- Lets air at up to 8 bar reach a piston only while a coil's plunger is lifted.
- Datum: the plunger's axis at the joint with the valve body, a face 28 x 40 mm centred there. Depth is measured from the joint.
- The body supplies air 7.6 mm down and 0.8 mm left. Its M3 threads lie 10.5 right, 16.5 up and 10.5 left, 14.5 down.
- Piston: axis 6.5 mm up, O-ring 22.3 mm outside, needs depth 0 to 11.5.
- Plunger: 8 mm, with a 4 mm rubber face that shuts at depth 16.8 and lifts 1 mm outwards. Its tube has a flange, 15.2 x 1.5 mm, with a 12.5 x 1.5 mm O-ring, under a plate at depth 22.
- Hand shaft: 4.8 mm, from above at depth 15.3, ending 2.5 mm up. Its O-ring, 5.4 mm outside, sits 10.5 mm up; a 2 mm dowel from the plate's side holds it, 16 mm up.
- 3,000 yearly.

The passages cross in a small space but can all be drilled straight, so I mill the block from 6061-T6 bar and anodise it.

- **To the seat:** a 2.2 mm hole brings air in from the joint. A 1.9 mm riser, drilled from below and closed by a pressed ball, takes it up to a 1.2 mm orifice. The riser runs in the 4.3 mm web between piston and plunger rooms, with 1.05 and 1.35 mm of metal beside it.
- **Seat:** a raised nozzle, 1.7 mm across and 1 mm high. Air can lift the plunger with only 0.8 × π/4 × 1.7² = 1.8 N, so a light spring keeps it shut.
- **To the piston:** a 1.5 mm hole through the web, beside the riser.
- **Piston bore:** 22 mm, with a widened mouth for its seal. Its side wall is thinnest at a screw hole: 1.4 mm at the mouth's edge, which the seal keeps free of pressure, and 1.8 mm behind it: 0.8 × 22 / (2 × 1.8) = 4.9 MPa.
- **Hand shaft:** its 5 mm hole is 5.8 mm wide for the first 6 mm, so the O-ring passes the dowel's hole untouched. I mill its floor flat, 2 mm up: a drill's point would go 1.5 mm deeper and break into the orifice.

CAD program (CadQuery, mm):

```python
"""Pilot block."""

from math import radians, tan
import cadquery as cq

CLEAR = {3: 3.4, 5: 5.5, 6: 6.6, 8: 9}
LEAD, LEAD_ANGLE = 0.4, 30  # lead-ins for seals: wider by so much a side
BLOCK_W = 28
BLOCK_H = 40
BLOCK_R = 1
PILOT_L = 22
PILOT_SCREWS = [(10.5, 16.5), (-10.5, -14.5)]
SPOOL_Z = 6.5
FEED = (-0.8, -7.6)
FEED_D = 2.2
PILOT_D = 22
PILOT_DEPTH = 11.5
CHAMBER_D, CHAMBER_X, NOZZLE_D, NOZZLE_X, ORIFICE = 12, 15.8, 1.7, 16.8, 1.2
RISER_X = 13.5
RISER_D = 2
RETURN_Y = 4.5
RETURN_D = 1.5
TUBE_SEAT = (15.5, 2.7)
OVERRIDE_MOUTH = (5.8, 6)  # the seal passes the dowel's hole without touching
OVERRIDE_X = 15.3
OVERRIDE_D = 5
OVERRIDE_L = 17.5
DOWEL_D = 2
DOWEL_Z = -4
X = cq.Vector(1, 0, 0)
Z = cq.Vector(0, 0, 1)


def bore(place, along, d, depth):
    return cq.Workplane(cq.Plane(origin=place, normal=along)).circle(d / 2).extrude(depth)


def lead_in(place, along, d, wide=LEAD, angle=LEAD_ANGLE):
    height = 2 * wide / tan(radians(angle))
    return cq.Workplane(obj=cq.Solid.makeCone(d / 2 + wide, d / 2 - wide, height, cq.Vector(*place), along))


def block(start, length):
    return (
        cq.Workplane("YZ", origin=(start, 0, 0))
        .rect(BLOCK_W, BLOCK_H)
        .extrude(length)
        .edges("|X")
        .fillet(BLOCK_R)
    )


top = BLOCK_H / 2
pilot = (
    block(0, PILOT_L)
    .cut(bore((0, 0, SPOOL_Z), X, PILOT_D, PILOT_DEPTH))
    .cut(lead_in((0, 0, SPOOL_Z), X, PILOT_D))
    .cut(bore((PILOT_L, 0, 0), -X, *TUBE_SEAT))
    .cut(bore((NOZZLE_X, 0, 0), X, CHAMBER_D, PILOT_L))
    .cut(
        cq.Workplane("YZ", origin=(CHAMBER_X, 0, 0))
        .circle(CHAMBER_D / 2)
        .circle(NOZZLE_D / 2)
        .extrude(NOZZLE_X - CHAMBER_X)
    )
    .cut(bore((0, *FEED), X, FEED_D, RISER_X + 1.2))  # feed, riser and orifice lead to the seat
    .cut(bore((RISER_X, 0, -top), Z, RISER_D - 0.1, top + 0.7))
    .cut(bore((RISER_X, 0, -top), Z, RISER_D, 7))
    .cut(bore((RISER_X, 0, 0), X, ORIFICE, PILOT_L))
    .cut(bore((CHAMBER_X, RETURN_Y, 0), -X, RETURN_D, CHAMBER_X - PILOT_DEPTH))  # from the seat to the piston
    .cut(bore((OVERRIDE_X, 0, top + DOWEL_Z), X, DOWEL_D, PILOT_L))
    .cut(bore((OVERRIDE_X, 0, top), -Z, OVERRIDE_D, OVERRIDE_L + 0.5))
    .cut(bore((OVERRIDE_X, 0, top), -Z, *OVERRIDE_MOUTH))
    .cut(lead_in((OVERRIDE_X, 0, top - OVERRIDE_MOUTH[1]), -Z, OVERRIDE_D))
    .cut(cq.Workplane("YZ").pushPoints(PILOT_SCREWS).circle(CLEAR[3] / 2).extrude(PILOT_L))
)

result = pilot
```
